The cap joins propeller, shaft and magnet ring of an open brushless motor. Heights are from the motor's mounting face, in mm.

- Shaft: 6.03 diameter where the cap sits, above a 9 mm collar whose top is at 36.3. An M5 propeller thread continues above.
- Propeller seat: 18 mm face at 42. Some propellers bolt on with four M3 screws on a 12 mm circle.
- Steel ring below: bore 47.2, outside 50.6, top at 34.2.
- Fourteen magnets, 8.3 wide, are bonded inside the ring with their tops at 31.8. The cap must space them evenly without pressing on them.
- The fixed stator core inside the magnets is 43 across, with its top at 31.8; the cap must turn clear of it. Its coils rise to 34.6 within a 40 mm circle, and need cooling air.
- Torque 1.1 N m, lift 50 N, up to 12,100 rpm.
- 6,000 a year.

Spinning at 12,100 rpm, the cap must run true and stay light, so it is turned from 7075-T6 with bore, seat and spigot on one axis. Milling then opens it up; tumbling and anodising finish it.

The 6 mm bore presses onto the 6.03 mm shaft and rests on the collar. The spigot is 0.08 mm larger than the ring's bore and guides it over 5.1 mm of height.

The spigot's lowest 3 mm is cut into a comb. Its fourteen gaps are 8.4 mm wide, so each magnet has 0.1 mm of play, and they end 0.3 mm above the magnets.

Five spokes carry the torque. At the rim that is 1.1 / 0.0236 = 47 N, or about 9 N each, so 7 mm of width is ample. Toward the hub each spoke forks round a small window. The openings between spokes run out over the rim and let air through. Four M3 holes take bolted propellers.

The model, in CadQuery:

```python
"""Rotor cap."""

import math
import cadquery as cq

LEAD_IN = 0.3
TUBE_TOP = 33
BEARING_BORE = 6
STATOR_Z = 11.8
STATOR_H = 20
STATOR_TOP = STATOR_Z + STATOR_H
POLES = 14
MAGNET_W = 8.3
MAGNET_PLAY, MAGNET_END_GAP, COMB_H = 0.1, 0.3, 3  # the cap's spigot ends in a comb that spaces the magnets and never presses on them
SPIGOT_Z = STATOR_TOP + MAGNET_END_GAP
COMB_Z = SPIGOT_Z - COMB_H
BELL_D = 50.6
RING_BORE = 47.2
RING_TOP = 34.2
RIM_TOP, RIM_BORE, CEILING, CAP_TOP, CAP_EDGE, SEAT_D, SEAT_H, BOSS_D, SPIGOT_PRESS = 35.5, 45.2, 37, 42, 40.3, 18, 0.5, 9, 0.08
SPOKES, SPOKE_HALF, SPOKE_KNEE, FORK_R, FORK_FILLET, BEVEL = 5, 3.5, 17, 10.8, 1.6, 0.8
EYE = [(9.9, -3.5, 1.1), (18.6, 0, 1.1), (9.9, 3.5, 1.1)]
NOTCH_FROM, NOTCH_Z, SCALLOP_AT, SCALLOP_R, NOTCH_ANGLE = 18, 37.9, 11, 4, 120
TIP_Z, TIP_ANGLE = 35, 30  # the spokes' tips and the rim lean inward from here
HUB_PCD, DIMPLE_PCD, DIMPLE_SPREAD, INNER_DIMPLE_PCD, DIMPLE_D, DIMPLE_H = 12, 16, 13, 9, 1, 0.8
SHIM_T = 0.5
ORING_FITTED = 1.6
SHAFT_COLLAR_Z = TUBE_TOP + SHIM_T + ORING_FITTED
SHAFT_COLLAR_T = 1.2
BOSS_Z = SHAFT_COLLAR_Z + SHAFT_COLLAR_T


def outline(corners):
    """A sketch from (x, y, corner radius)."""
    points = [c[:2] for c in corners]
    sketch = cq.Sketch().polygon([*points, points[0]])
    for x, y, radius in corners:
        sketch = sketch.reset().vertices(cq.selectors.NearestToPointSelector((x, y, 0))).fillet(radius)
    return sketch.reset()


def polar(radius, angle):
    return radius * math.cos(math.radians(angle)), radius * math.sin(math.radians(angle))


def turned(profile):
    """A turned piece, from the (radius, z) of its half section."""
    return cq.Workplane("XZ").polyline(profile).close().revolve(360, (0, 0, 0), (0, 1, 0))


def cap_height(radius):
    crown = CAP_TOP - SEAT_H
    return crown - (crown - CAP_EDGE) * max(radius - SEAT_D / 2, 0) / (BELL_D / 2 - SEAT_D / 2)


def cap_window():
    """The opening between the spoke on +x and the next, as (x, y, corner radius); it runs out over the rim."""
    pitch = 360 / SPOKES
    edge = [(SPOKE_KNEE, SPOKE_HALF, 6), (BELL_D / 2 + 7, SPOKE_HALF, FORK_FILLET)]
    other = [(*polar(math.hypot(x, y), pitch - math.degrees(math.atan2(y, x))), radius) for x, y, radius in edge]
    return [(*polar(FORK_R, pitch / 2), FORK_FILLET)] + edge + other[::-1]


def cap_blank():
    bore, r, spigot = BEARING_BORE / 2, BELL_D / 2, (RING_BORE + SPIGOT_PRESS) / 2
    return turned([(bore, CAP_TOP), (SEAT_D / 2, CAP_TOP), (SEAT_D / 2, cap_height(0)), (r, CAP_EDGE), (r, RING_TOP), (spigot, RING_TOP), (spigot, COMB_Z + LEAD_IN), (spigot - LEAD_IN, COMB_Z),
                   (RIM_BORE / 2, COMB_Z), (RIM_BORE / 2, CEILING), (BOSS_D / 2, CEILING), (BOSS_D / 2, BOSS_Z), (bore + LEAD_IN, BOSS_Z), (bore, BOSS_Z + LEAD_IN)])


HUB_ANGLES = [45 + 90 * k for k in range(4)]
DIMPLES = [polar(pcd / 2, angle + turn) for angle in HUB_ANGLES for pcd, turn in ((DIMPLE_PCD, -DIMPLE_SPREAD), (DIMPLE_PCD, DIMPLE_SPREAD), (INNER_DIMPLE_PCD, 45))]
NOTCH_SLOPE = (cap_height(NOTCH_FROM) - NOTCH_Z) / (BELL_D / 2 - NOTCH_FROM)
NOTCH_FLANK = math.tan(math.radians(NOTCH_ANGLE / 2))
SPOKE_ANGLES = [360 / SPOKES * k for k in range(SPOKES)]

r, deep = BELL_D / 2, CAP_TOP - NOTCH_Z

cap = cap_blank()
openings = cq.Workplane("XY", origin=(0, 0, RIM_TOP)).placeSketch(outline(cap_window()), outline(EYE)).extrude(CAP_TOP - RIM_TOP)
for angle in SPOKE_ANGLES:
    cap = cap.cut(openings.rotate((0, 0, 0), (0, 0, 1), angle))

# bevel the crown along the spokes, but not at the seat or the rim
cap = (
    cap.faces("%CONE").sort(lambda f: f.Area())[-1]
    .edges()
    .filter(lambda e: all(SEAT_D / 2 + 0.1 < math.hypot(e.positionAt(t).x, e.positionAt(t).y) < r - 0.1 for t in (0.3, 0.7)))
    .chamfer(BEVEL)
)

lean = math.tan(math.radians(TIP_ANGLE))
cap = cap.cut(turned([(r + lean, TIP_Z - 1), (r + lean, CAP_TOP), (r - lean * (CAP_TOP - TIP_Z), CAP_TOP)]))

# the diamond at each spoke's tip
z, half = cap_height(NOTCH_FROM) + NOTCH_SLOPE, deep * NOTCH_FLANK / math.sqrt(1 - (NOTCH_SLOPE * NOTCH_FLANK) ** 2)
diamond = cq.Wire.makePolygon([cq.Vector(NOTCH_FROM - 1, *p) for p in ((0, z), (half, z + deep), (-half, z + deep))], close=True)
notch = cq.Workplane(obj=cq.Solid.extrudeLinear(diamond, [], cq.Vector(1, 0, -NOTCH_SLOPE) * 10))

# a scallop from each eye into the seat
scallop_h = SCALLOP_R / NOTCH_FLANK
scallop = cq.Workplane(obj=cq.Solid.makeCone(0, SCALLOP_R, scallop_h, cq.Vector(SCALLOP_AT, 0, CAP_TOP - scallop_h)))

for angle in SPOKE_ANGLES:
    cap = cap.cut(notch.rotate((0, 0, 0), (0, 0, 1), angle))
    cap = cap.cut(scallop.rotate((0, 0, 0), (0, 0, 1), angle))

cap = (
    cap.copyWorkplane(cq.Workplane("XY", origin=(0, 0, CAP_TOP)))
    .pushPoints([polar(HUB_PCD / 2, angle) for angle in HUB_ANGLES])
    .hole(3, CAP_TOP - CEILING)  # M3, for bolted propellers
    .pushPoints(DIMPLES)
    .hole(DIMPLE_D, DIMPLE_H)
)

# the comb
magnets = (
    cq.Workplane("XY", origin=(0, 0, COMB_Z))
    .polarArray(RING_BORE / 2, 0, 360, POLES)
    .box(MAGNET_W, MAGNET_W + MAGNET_PLAY, COMB_H, centered=(True, True, False))
)
cap = cap.cut(magnets)

result = cap
```
